A cleaning robot of up to 5 kg reverses up this piece into its dock and parks on it. Datum: the floor on the centre line, under the parked tyres; y runs toward the dock.

- Running face: 6 degrees, rising toward the dock, 24 mm high at y = 0.
- Parked tyres: 72 mm diameter, 18 mm wide, centred at x = ±115, touching the face at y = 0.
- The robot may arrive 10 mm off line; it must park within 0.5 mm sideways and not roll off the dock's sprung contacts.
- Tyres may be wet.
- The dock's front is at y = 12 and is 340 mm wide. Its base plate, 2.5 mm thick, reaches forward to y = -18 within x = ±100.
- Two 8 mm pegs on that plate, at x = ±70, y = -6, rise to 12 mm and locate the piece; it lifts off for cleaning.
- Room: 240 mm ahead of the dock.
- 300,000 a year.

The robot needs grip, guidance and a fixed resting place from one piece, and at 300,000 a year one ABS moulding can hold all three. The face starts about 2.5 mm high at y = -205. It is a 3.2 mm skin on 2 mm ribs, with two lengthwise ribs under each track.

Each 60 mm track has two rows of notches 1.5 mm deep at 12.5 mm pitch. They are staggered by half a pitch, so a tyre near its line never meets one edge across its whole width.

Guides 7.5 mm high flare out by 11.5 mm and narrow to about 0.4 mm beside each tyre, which takes up the 10 mm error. Ahead of each parked tyre lies a chock 1.3 mm high. It touches the tyre at 15.5 degrees, steeper than the slope, so the robot stays put yet can drive over it.

One peg socket is round and the other is a slot, which absorbs scatter in the pegs' distance. A shallow notch in the rear wall clears the base plate.

The model, in build123d:

```python
"""Ramp."""

import math
from itertools import groupby
from build123d import *

def sin(a):
    return math.sin(math.radians(a))


def cos(a):
    return math.cos(math.radians(a))


def tan(a):
    return math.tan(math.radians(a))


def polar(r, angle, about=(0, 0)):
    return (about[0] + r * cos(angle), about[1] + r * sin(angle))


def both(*points):
    """The points on the robot's left (+x), then their mirror images on its right."""
    return [(side * x, y) for side in (1, -1) for x, y in points]


DRAFT = 1
LONG_DRAFT = 0.6
WHEEL_D = 72
WHEEL_W = 18
TRACK = 230
AXLE_Z = WHEEL_D / 2
TILT, RAMP_Z = 6, 24  # the ramp's slope, and its height under the wheels
DOCK_W = 340
RAMP_Y, RAMP_R, RAMP_WALL, TRACKS, TOOTH_PITCH, TEETH = (-205, 11.7), 30, 3.2, (88, 148), 12.5, 14
CHOCK_ANGLE, GUIDE_H, GUIDE_Y, GUIDE_FLARE = 15.5, 7.5, (-60, -14, 8), 11.5  # chocks and guides that place the tyres
PLATE_T = 2.5
RAMP_PEGS = both((70, -6))


def rect(x0, x1, y0, y1, r=0):
    with BuildSketch() as plan:
        with Locations(((x0 + x1) / 2, (y0 + y1) / 2)):
            RectangleRounded(x1 - x0, y1 - y0, r) if r else Rectangle(x1 - x0, y1 - y0)
    return plan.face()


def disc(d, at=(0, 0)):
    return Face(Wire([Edge.make_circle(d / 2, Plane((*at, 0)))]))


def poly(points, r=0):
    with BuildSketch() as plan:
        Polygon(*points, align=None)
        if r:
            fillet(plan.vertices(), r)
    return plan.face()


def hull(*rounds):
    """The outline of a belt laid round circles (x, y, r)."""
    ring = [c for c, _ in groupby(max(rounds, key=lambda c: c[0] * cos(a / 4 + 0.1) + c[1] * sin(a / 4 + 0.1) + c[2]) for a in range(1440))]
    ring = ring[:-1] if ring[0] == ring[-1] else ring
    pairs = list(zip(ring, ring[1:] + ring[:1]))
    leans = [math.degrees(math.atan2(b[1] - a[1], b[0] - a[0]) - math.acos((a[2] - b[2]) / math.dist(a[:2], b[:2]))) for a, b in pairs]
    edges = []
    for (a, b), lean, onward in zip(pairs, leans, leans[1:] + leans[:1]):
        bend = (onward - lean) % 360
        edges.append(Edge.make_line(polar(a[2], lean, a), polar(b[2], lean, b)))
        edges.append(Edge.make_three_point_arc(*(polar(b[2], lean + bend * k / 2, b) for k in range(3))))
    return Face(Wire(edges))


def pill(at, w, h):
    """A slot with round ends that lies along its longer side."""
    r, dx, dy = min(w, h) / 2, max(w - h, 0) / 2, max(h - w, 0) / 2
    return hull((at[0] - dx, at[1] - dy, r), (at[0] + dx, at[1] + dy, r))


def prism(outline, z0, z1, draft=None, at=Plane.XY):
    """The outline at z0, drawn out to z1 and narrowing by the draft. Walls to 3 mm go without."""
    height = abs(z1 - z0)
    draft = (DRAFT if height > 3.001 else 0) if draft is None else draft
    turn = Rot(0, 0, 0) if z1 > z0 else Rot(180, 0, 0)
    edges = (turn * outline).outer_wire().edges()
    if len(edges) == 1:
        r, foot = edges[0].radius, Plane(edges[0].arc_center)
        solid = Solid.make_cone(r, r - height * tan(draft), height, foot) if draft else Solid.make_cylinder(r, height, foot)
    elif draft:
        sheet = Face.make_rect(2000, 2000)  # so that the outline faces up
        solid = Solid.extrude_taper((sheet & (turn * outline)).face(), (0, 0, height), draft)
    else:
        solid = Solid.extrude(turn * outline, (0, 0, height))
    return at.location * Pos(0, 0, z0) * turn * solid


def pad(outlines, z0, z1, draft=None, at=Plane.XY, mode=Mode.ADD):
    add([prism(o, z0, z1, draft, at) for o in (outlines if isinstance(outlines, list) else [outlines])], mode=mode)


def pocket(outlines, z0, z1, draft=None, at=Plane.XY):
    """A cut whose mouth is the outline at z0."""
    pad(outlines, z0, z1, draft, at, Mode.SUBTRACT)


SLOPE = Plane(Location((0, 0, RAMP_Z), (TILT, 0, 0)))  # the ramp's face, on which the robot stands


def above_slope(drop=0):
    return prism(rect(-300, 300, -400, 400), -drop, 300, 0, SLOPE)


def ramp_plan(inset=0):
    x, (y0, y1) = DOCK_W / 2, RAMP_Y
    return hull(*[(s * (x - RAMP_R), y0 + RAMP_R, RAMP_R - inset) for s in (1, -1)], *[(s * (x - 5), y1 - 5, 5 - inset) for s in (1, -1)])


def ramp_skin():
    return prism(ramp_plan(), 0, 30) - above_slope()


half = (TRACKS[1] - TRACKS[0]) / 2
first, outside = RAMP_Y[0] / cos(TILT) + 7, (TRACK + WHEEL_W) / 2
crest, height = -AXLE_Z * sin(CHOCK_ANGLE), AXLE_Z * (1 - cos(CHOCK_ANGLE))
chock = poly([(crest - 11, -0.5), (crest, height), (crest + (height + 0.5) / tan(CHOCK_ANGLE), -0.5)])
ribs = [rect(x - 1, x + 1, -140, RAMP_Y[1] - 1) for x in (-133, -115, 115, 133)] + [rect(-168, 168, y - 1, y + 1) for y in (-110, -70, -30)] + [rect(-1, 1, -140, -30)]
room = (prism(ramp_plan(2.5), -6, 30) - above_slope(RAMP_WALL)).solid()
sockets = lambda d: [disc(d, RAMP_PEGS[0]), pill(RAMP_PEGS[1], d + 1.2, d)]  # the slot takes up the scatter of the pegs' distance
with BuildPart() as part:
    add(ramp_skin())
    add(room.fillet(RAMP_WALL / 2, room.faces().sort_by(Axis.Z)[-1].edges()), mode=Mode.SUBTRACT)
    add([prism(o, 26, 0, LONG_DRAFT) - above_slope(1.9) for o in ribs] + [prism(o, 24, PLATE_T, LONG_DRAFT) - above_slope(1.9) for o in sockets(12.6)])
    pocket(sockets(8.3), PLATE_T, 19)
    pocket(rect(-100.5, 100.5, 0, 20), 0, PLATE_T + 0.2)
    across = SLOPE * Plane.YZ.location
    for side in (1, -1):  # each track has two staggered rows of teeth
        for row in (0, 1):
            x = sorted(side * (TRACKS[0] + half * k) for k in (row, row + 1))
            starts = [first + TOOTH_PITCH * (k + row / 2) for k in range(TEETH)]
            pocket([poly([(y, 1), (y + TOOTH_PITCH - 4.4, -1.5), (y + TOOTH_PITCH - 1, 0.3)]) for y in starts], *x, 0, Plane(across))
        pad(chock, side * (outside - WHEEL_W), side * outside, 0, Plane(across))  # touches the parked tyre, and keeps the robot on the pins
        guide = [(side * (outside + 2 + flare), y, 1.7) for flare, y in zip((GUIDE_FLARE, 0, 0), GUIDE_Y)]  # centres the robot within 0.5
        add([(prism(hull(*run), 14, 36, LONG_DRAFT) - above_slope(-GUIDE_H)) & above_slope(2) for run in zip(guide, guide[1:])])

result = part.part
```
